- Closes the belt end of a spindle housing against dust and splashes. 200 a year.
- Datum: the housing's rear face, z running out towards the pulley.
- Housing: bore 110.02; a 2.5 thick O-ring in a step 116.5 across and 2 deep; four M8 threads on 136, at 45° to the centre lines, 20 deep.
- Inside: a bearing whose outer ring ends at z −16 and must stay free to slide 0.5 either way; a turning nut, 92 across, that ends at z 6.
- The spindle passes through, 66 across from z 8.5 on, at 6,000 rpm.
- The pulley starts at z 23, and nothing may touch it.
- A belt case is screwed on round the cap at the corners of a 160 square.
- No cutting load reaches this piece.

With no load to carry and only dust and splashes to stop, a plain gap seal will do. At 66 mm and 6,000 rpm the shaft runs at 21 m/s, which would soon wear a rubber lip.

The cap is turned from a C45 ring, 160 across and 20 thick, so it ends 3 short of the pulley. Its 67 bore leaves 0.5 round the spindle, and two grooves, 2 wide and 71 across, hold grease as a barrier.

Inside, the bore opens to 98 and clears the nut by 3. The spigot is 109.9 across and 8 long. It centres the cap and ends 8 short of the bearing, which stays free to slide. The flange closes the O-ring's step. Counterbores 11 deep sink the four M8 heads below the face beside the pulley.

The part in CadQuery (millimetres):

```python
"""Rear cap. Its z starts at the outer face and runs in towards the bearing: z 20 here is the brief's z 0."""

import cadquery as cq

REAR_LAND = 98
REAR_OD = 110
SPIGOT_L = 8
SPIGOT_PLAY = 0.1
GAP = 0.5
LAND_D = 66
CAP_CBORE = 14
CAP_CBORE_H = 11
CAP_HOLE = 9
REAR_CAP_D = 160
REAR_CAP_T = 20
REAR_CAP_WEB = 10
REAR_PCD = 136
REAR_SCREWS = 4
GREASE_W, GREASE_D, GREASE_ZS = 2, 71, (2, 6)  # grooves of the rear gap seal


def turned(corners):
    """A solid about Z from its (diameter, z) corners."""
    points = [(d / 2, z) for d, z in corners]
    return cq.Workplane("XZ").polyline(points).close().revolve(360, (0, 0, 0), (0, 1, 0))


def cap_outside(d, thick, seat):
    """Flange and spigot of a cap, from its outer face."""
    spigot, end = seat - SPIGOT_PLAY, thick + SPIGOT_L
    return [(d - 1, 0), (d, 0.5), (d, thick - 0.5), (d - 1, thick), (spigot, thick), (spigot, end - 1), (spigot - 1, end)]


REAR_CAP_BORE = LAND_D + 2 * GAP
REAR_CAP_OUTSIDE = cap_outside(REAR_CAP_D, REAR_CAP_T, REAR_OD)
REAR_CAP_INSIDE = [(REAR_CAP_BORE + 1, 0), (REAR_CAP_BORE, 0.5), (REAR_CAP_BORE, REAR_CAP_WEB), (REAR_LAND, REAR_CAP_WEB), (REAR_LAND, REAR_CAP_T + SPIGOT_L)]

cap = (
    turned(REAR_CAP_OUTSIDE + REAR_CAP_INSIDE[::-1])
    .faces("<Z")
    .workplane(origin=(0, 0, 0))
    # Evenly spaced places that straddle the centre lines.
    .polarArray(REAR_PCD / 2, 180 / REAR_SCREWS, 360, REAR_SCREWS)
    .cboreHole(CAP_HOLE, CAP_CBORE, CAP_CBORE_H)
)
for z in GREASE_ZS:
    cap = cap.cut(cq.Workplane("XY", origin=(0, 0, z)).circle(GREASE_D / 2).extrude(GREASE_W))

result = cap
```
